The first gear of a servo's reduction turns with the motor's shaft at up to 20,900 rpm and passes 13.5 mN m at stall. With Z = 0 at the face of the motor's front boss, the 1.5 mm knurled shaft ends at Z = 2.5. The mating wheel has 51 teeth of module 0.3, shifted inward by half a module, and lies from Z = 1.3 to 2.2 on an axis 9 mm away. The ratio must be 51:9. A cap closes the space at Z = 2.7 and leaves 5.8 mm across. The teeth run in grease, and the need is 100,000 a year.

At 13.5 mN m on a 1.35 mm pitch radius the teeth carry only 10 N, so strength doesn't call for steel. Free-cutting brass C360 turns, drills and hobs quickly from rod.

Nine teeth would be undercut at nominal proportions. I shift them outward by half a module, which also matches the wheel and keeps the 9 mm centres. The tips are trimmed to 3.52 mm so that they keep a land.

The bore is 1.45 mm, a press on the knurled shaft, with a countersink to start it. That leaves 0.4 mm of brass under the tooth roots. The pinion is 2.1 mm long although the wheel is only 0.9 mm wide, because the extra length grips the shaft. It runs from Z = 0.4 to 2.5, clear of both the boss and the cap.

The model, in build123d:

```python
"""Motor pinion. Pressed on the motor's shaft.

Origin in the middle of the countersunk end, which faces the motor, 0.4 mm above the face of its boss.
"""

from collections import namedtuple
from math import acos, cos, degrees, pi, radians, sin, tan
from build123d import *

Gear = namedtuple("Gear", "module teeth shift topped backlash", defaults=[0, 0.02])   # topped: taken off the tip diameter, for a land of 0.3 to 0.4 modules
SHIFT, PRESSURE_ANGLE = 0.5, 20
MOTOR_PINION = Gear(0.3, 9, SHIFT, 0.08)


def tip_d(gear):
    return round(gear.module * (gear.teeth + 2 + 2 * gear.shift) - gear.topped, 3)


def root_d(gear):
    return round(gear.module * (gear.teeth - 2.5 + 2 * gear.shift), 3)


MOTOR_PINION_L = 2.1
MOTOR_PINION_BORE = 1.45
BORE_LEAD = 0.15
BOTTOM = (Align.CENTER, Align.CENTER, Align.MIN)


def polar(r, angle):
    return (r * cos(radians(angle)), r * sin(radians(angle)))


def flank(gear, foot, tip, thin):
    """One involute flank between two diameters, as (radius, degrees from the tooth's middle)."""
    pressure = radians(PRESSURE_ANGLE)
    pitch_r = gear.module * gear.teeth / 2
    base_r = pitch_r * cos(pressure)
    half = (gear.module * (pi / 2 + 2 * gear.shift * tan(pressure)) - thin) / (2 * pitch_r) + tan(pressure) - pressure
    start = max(base_r, foot / 2)
    radii = [start + (tip / 2 - start) * share for share in (0, 0.25, 0.6, 1)]
    return [(r, degrees(half - tan(acos(base_r / r)) + acos(base_r / r))) for r in radii]


def teeth(gear):
    """The outline of a spur gear with rounded roots, a tooth on +X."""
    step = 360 / gear.teeth
    side = flank(gear, root_d(gear) + 0.6 * gear.module, tip_d(gear), gear.backlash)
    (foot_r, foot), (tip_r, land) = side[0], side[-1]
    with BuildLine() as tooth:
        for way in (1, -1):
            Spline([polar(r, way * angle) for r, angle in side])
        CenterArc((0, 0), tip_r, -land, 2 * land)
        ThreePointArc(polar(foot_r, foot), polar(root_d(gear) / 2, step / 2), polar(foot_r, step - foot))
    return Face(Wire([edge.rotate(Axis.Z, k * step) for k in range(gear.teeth) for edge in tooth.edges()]))


with BuildPart() as part:
    extrude(teeth(MOTOR_PINION), amount=MOTOR_PINION_L, dir=(0, 0, 1))
    Hole(MOTOR_PINION_BORE / 2)
    Cone(MOTOR_PINION_BORE / 2 + BORE_LEAD, MOTOR_PINION_BORE / 2, BORE_LEAD, align=BOTTOM, mode=Mode.SUBTRACT)

result = part.part
```
